Heights are from the deck, widths from the centreline.
- Holds a sweeper's control units upright in one place, so that a fitter can reach every one.
- Fixed to two uprights by M5 weld studs at ±170, 35 and 479 up. The studs have a collar 6.5 wide.
- Room: 450 wide, 520 high.
- Ten units, length x width: 170 x 110, 80 x 70, 104 x 90, 60 x 60, three of 90 x 70, two of 130 x 80, 220 x 40. Each has an ear reaching 12 past both ends, with an M4 screw 6 out.
- A circuit board, 140 x 90, on six M3 standoffs: three columns 65 apart, two rows 80 apart.
- Computer and motor drives give off heat. Jolts from kerbs.
- 300 a year.

Units must come off singly from the front, so each screw needs a thread in the plate itself; nobody can hold a nut behind it. That settles the thickness: 6 mm of aluminium gives an M4 screw about eight turns. The same plate in steel would weigh 9 kg where this weighs 3, and aluminium spreads the drives' heat better.

The units are laid out in rows. The widest has three 90 mm units side by side and takes 374 mm with ears and gaps, so the plate is 400 mm wide. Its height of 475 mm starts 19 mm above the deck.

It is laser cut flat, with 10 mm corners. Twenty holes are tapped M4 for the units and six M3 for the board's standoffs. The four stud holes are 7.5 mm, so the plate passes over the collars and lies flat on the uprights.

CAD program (CadQuery, mm):

```python
"""Control plate, drawn flat: x runs across the machine from its centreline, and y is the height above the floor, where the deck's top is at 431. The y and z of the units are this x and y."""

import cadquery as cq

SIDES = (-1, 1)
FRAME_Y = 170
CONTROL_T = 6
CONTROL_W = 400
CONTROL_Z = (450, 925)
CONTROL_STUD_Z = (466, 910)
UNITS = {  # y, z, length, width, height, sockets
    "Computer": (-60, 850, 170, 110, 45, 10), "Network switch": (115, 850, 80, 70, 30, 4),
    "Safety relay": (34, 735, 104, 90, 45, 8), "Positioning receiver": (145, 735, 60, 60, 28, 3),
    "Converter 24 V": (-130, 640, 90, 70, 32, 4), "Converter 12 V": (0, 640, 90, 70, 32, 2), "Steering drive": (130, 640, 90, 70, 32, 5),
    "Brush drive": (-88, 555, 130, 80, 40, 8), "Traction drive": (88, 555, 130, 80, 40, 5), "Fuse box": (0, 485, 220, 40, 30, 10)}
UNIT_EAR = 6
BOARD_AT = (-105, 735)
BOARD_HOLES = [(k * 65, s * 40) for k in (-1, 0, 1) for s in SIDES]
BOARD_SCREWS = [(BOARD_AT[0] + y, BOARD_AT[1] + z) for y, z in BOARD_HOLES]

UNIT_SCREWS = [(y + s * (length / 2 + UNIT_EAR), z) for y, z, length, *_ in UNITS.values() for s in SIDES]
CONTROL_STUDS = [(s * FRAME_Y, z) for s in SIDES for z in CONTROL_STUD_Z]
STUD_HOLE = 7.5  # over the collar of an M5 weld stud


def make_control_plate():
    return (
        cq.Workplane("XY")
        .moveTo(0, sum(CONTROL_Z) / 2)
        .rect(CONTROL_W, CONTROL_Z[1] - CONTROL_Z[0])
        .extrude(CONTROL_T)
        .edges("|Z")
        .fillet(10)
        .pushPoints(CONTROL_STUDS)
        .circle(STUD_HOLE / 2)
        .cutBlind(CONTROL_T)
        .pushPoints(UNIT_SCREWS)
        .circle(4 / 2)
        .cutBlind(CONTROL_T)
        .pushPoints(BOARD_SCREWS)
        .circle(3 / 2)
        .cutBlind(CONTROL_T)
    )


result = make_control_plate()
```
